- Sets the axial position of a motor's front bearing, and so the spring preload on both bearings. Datum: mounting face, z into the motor.
- Front cap: M28 × 1 internal thread, z −0.7 to 3.6. The cap's pilot ends at z = −1.6, and nothing may stand beyond it.
- Bearing: front face at z = 4.5. The outer ring's land runs from Ø24.4 to Ø28; the inner ring turns and must not be touched.
- Shaft: Ø12, growing to Ø15 at z = 3.7, turning.
- Load: 55 N of preload and 15 N of pull.
- It is adjusted from outside after assembly, to within a few hundredths of a millimetre, then locked for good.
- 20,000 a year.

The M28 × 1 thread makes adjustment easy: a tenth of a turn moves the bearing 0.1 mm. The load is only 70 N, so 6061-T6 aluminium, turned from bar, is ample over nearly four engaged threads.

The ring is 5.5 mm long. With its rear face on the bearing, its front lies at z = −1, 0.6 mm inside the pilot's end.

A Ø24.6 recess in the rear leaves a narrow rim that bears on the outer ring only. It also makes room for the shaft's step to Ø15. In front remains a 2.3 mm web with a Ø14 bore, 1 mm clear of the shaft all round.

Two Ø1.5 holes on Ø22 go through the web for a pin spanner, which can turn a ring that lies below the face. The 0.7 mm chamfers start the thread. Adhesive on the thread locks the setting.

The model, in CadQuery:

```python
"""Front ring. Here z = 0 is its front face, which lies at z = -1 from the mounting face; +Z runs into the motor."""

import cadquery as cq

STACK = 43.5
FRONT_CAP = 11
STACK_MIDDLE_AT = FRONT_CAP + STACK / 2
BEARING_WIDTH = 7
SHOULDER_SPAN = 42.5
SHOULDERS_AT = (STACK_MIDDLE_AT - SHOULDER_SPAN / 2, STACK_MIDDLE_AT + SHOULDER_SPAN / 2)
BEARINGS_AT = (SHOULDERS_AT[0] - BEARING_WIDTH, SHOULDERS_AT[1])
RING_THREAD = 28
RING_AT = -1
RING_LENGTH = BEARINGS_AT[0] - RING_AT
RING_BORE = 14
RING_CHAMFER = 0.7
RING_WEB = 2.3
RING_RECESS_D = 24.6  # the ring bears on the outer ring only
PIN_HOLE = 1.5
PIN_CIRCLE = 22

ring = (
    cq.Workplane("XY")
    .circle(RING_THREAD / 2)
    .extrude(RING_LENGTH)
    .edges("%CIRCLE")
    .chamfer(RING_CHAMFER)
    .faces(">Z")
    .workplane()
    .cboreHole(RING_BORE, RING_RECESS_D, RING_LENGTH - RING_WEB)
    # For the pin spanner
    .faces(">Z")
    .workplane()
    .polarArray(PIN_CIRCLE / 2, 90, 360, 2)
    .hole(PIN_HOLE)
)

result = ring
```
